This plate carries the drive of an 80 kg switch, 300 a year, and stands on a panel 130 behind the switch's shaft. From the shaft (x forward, y up) it holds an axle's 20 mm spigot at (100, 0), a stop pin's 12 mm spigot at (100, -68), M8 tie rods at (-26, ±96), M6 pillar bolts at (60, ±96), a solenoid's four M8 bolts at (100 ±28, 260 ±15), and M4 screws at (155, ±75), (65, 160), (100, 160), (93, 123) and (93, 207), while a 10 mm locking rod passes at (55, 40). Three M8 panel studs stand 27 outside its inner face at y -112, 112 and 260; the solenoid pulls with about 1 kN against the axle, a fault adds 1 kN there, and a hoist lifts half the switch at (12, 262).

Solenoid and axle pull against each other, so both belong on one plate, where that force closes without passing through the panel. I cut it from 5 mm mild steel and fold one edge outward into a foot 42 wide, which meets the panel studs.

The plate reaches from 126 below the shaft to 290 above it, past the solenoid's bolts and the hoist's 25 mm hole. The front corners are rounded to 12.

Most holes are laser-cut. Those for axle and stop pin are reamed in one set-up, because their distance decides where the drive comes to rest. The foot's holes are 10 for M8 studs, which lets the stack of poles settle before the nuts are tightened. The small M4 holes are tapped straight into the plate, so no nuts stand out inside, where the drive moves. Zinc protects it.

The part in CadQuery (millimetres):

```python
"""Drive frame."""

from math import cos, radians, sin
import cadquery as cq

CLEAR = {3: 3.4, 4: 4.5, 5: 5.5, 6: 6.6, 8: 9, 10: 11, 12: 13.5}
PLATE_T = 5
HOIST_D = 25
SHAFT_OUT = 130
SHELL_FRONT = 176
SHELL_END = 126
SHELL_R = 12
REAR_RODS, PILLARS = ([(x, s * 96) for s in (1, -1)] for x in (-26, 60))  # the pillars stand clear of the manual handle's sweep
TIE_D = 8
FRAME_END, FRAME_FOOT, FOOT_HOLE_OUT, DRIVE_TOP = SHELL_END, 42, 27, 290
DRIVE_FOOT_HOLES = (-112, 112, 260)
DRIVE_HOIST_AT = (12, 262)
PILLAR_THREAD = 6
WEIGHT_X = 100
STOP_R = 68
STOP_SPIGOT = 12
HOLD_AT, HOLD_D = (-45, 40), 10.2  # from the axle: a rod of 10 through drive frame and weight holds the drive at dead centre while it is fitted
AXLE_SPIGOT = 20
YOKE_Y = 198
YOKE_T = 10
YOKE_GAP = 104
YOKE_BOLTS = (56, 30)
YOKE_H = YOKE_GAP + 2 * YOKE_T
HAT_FOOT = 20
STRIP_PITCH = 11
STRIP_WAYS = {"Control strip": 16, "Drive strip": 12, "Interface strip": 8, "Start strip": 4}
STRIP_SCREWS = {name: ways * STRIP_PITCH + 18 for name, ways in STRIP_WAYS.items()}
RECTIFIER_HOOD_SPAN = 64  # its two feet stand at the ends of the span
RECTIFIER_COVER = (93, 165, 90, RECTIFIER_HOOD_SPAN + HAT_FOOT)
DRIVE_STRIP_AT, RECTIFIER_AT, VARISTOR_AT = (155, 0), (65, 160), (100, 160)  # on the drive plate, in front of the conduits' mouths


def polar(r, angle):
    return r * cos(radians(angle)), r * sin(radians(angle))


def corners(w, h):
    return [(sx * w / 2, sy * h / 2) for sx in (-1, 1) for sy in (-1, 1)]


def screw_pair(y, z, turn, pitch):  # pitch: between its two M4 screws
    dy, dz = polar(pitch / 2, turn)
    return [(y - dy, z - dz), (y + dy, z + dz)]


YOKE_BOLT_AT = [(WEIGHT_X + u, YOKE_Y + YOKE_H / 2 + v) for u, v in corners(*YOKE_BOLTS)]
DRIVE_SCREW_AT = [*screw_pair(*DRIVE_STRIP_AT, 90, STRIP_SCREWS["Drive strip"]), RECTIFIER_AT, VARISTOR_AT]
DRIVE_TAPPED_AT = DRIVE_SCREW_AT + screw_pair(*RECTIFIER_COVER)

TOP_FACE = cq.Workplane("XY", origin=(0, 0, PLATE_T))


def frame_plate(top, rods, foot_holes):
    """A plate from z = 0 to its thickness whose foot, folded toward +z, stands on the panel."""
    back = -SHAFT_OUT
    front = back + PLATE_T
    bend = 2 * PLATE_T  # the fold's outer radius; the inner one is PLATE_T
    return (
        cq.Workplane("XZ", origin=(0, -FRAME_END, 0))
        .moveTo(back, FRAME_FOOT)
        .lineTo(back, bend)
        .tangentArcPoint((back + bend, 0), relative=False)
        .lineTo(SHELL_FRONT, 0)
        .lineTo(SHELL_FRONT, PLATE_T)
        .lineTo(back + bend, PLATE_T)
        .tangentArcPoint((front, bend), relative=False)
        .lineTo(front, FRAME_FOOT)
        .close()
        .extrude(-FRAME_END - top)
        .copyWorkplane(TOP_FACE)
        .pushPoints(rods)
        .hole(TIE_D + 0.2)
        .copyWorkplane(cq.Workplane("YZ", origin=(front, 0, 0)))
        .pushPoints([(v, FOOT_HOLE_OUT) for v in foot_holes])
        .hole(CLEAR[8] + 1)
    )


plate = frame_plate(DRIVE_TOP, REAR_RODS, DRIVE_FOOT_HOLES).edges("|Z and >X").fillet(SHELL_R)
for d, places in ((AXLE_SPIGOT, [(WEIGHT_X, 0)]), (STOP_SPIGOT, [(WEIGHT_X, -STOP_R)]), (CLEAR[PILLAR_THREAD], PILLARS), (CLEAR[8], YOKE_BOLT_AT), (4, DRIVE_TAPPED_AT),
                  (HOIST_D, [DRIVE_HOIST_AT]), (HOLD_D, [(WEIGHT_X + HOLD_AT[0], HOLD_AT[1])])):
    plate = plate.copyWorkplane(TOP_FACE).pushPoints(places).hole(d)

result = plate
```
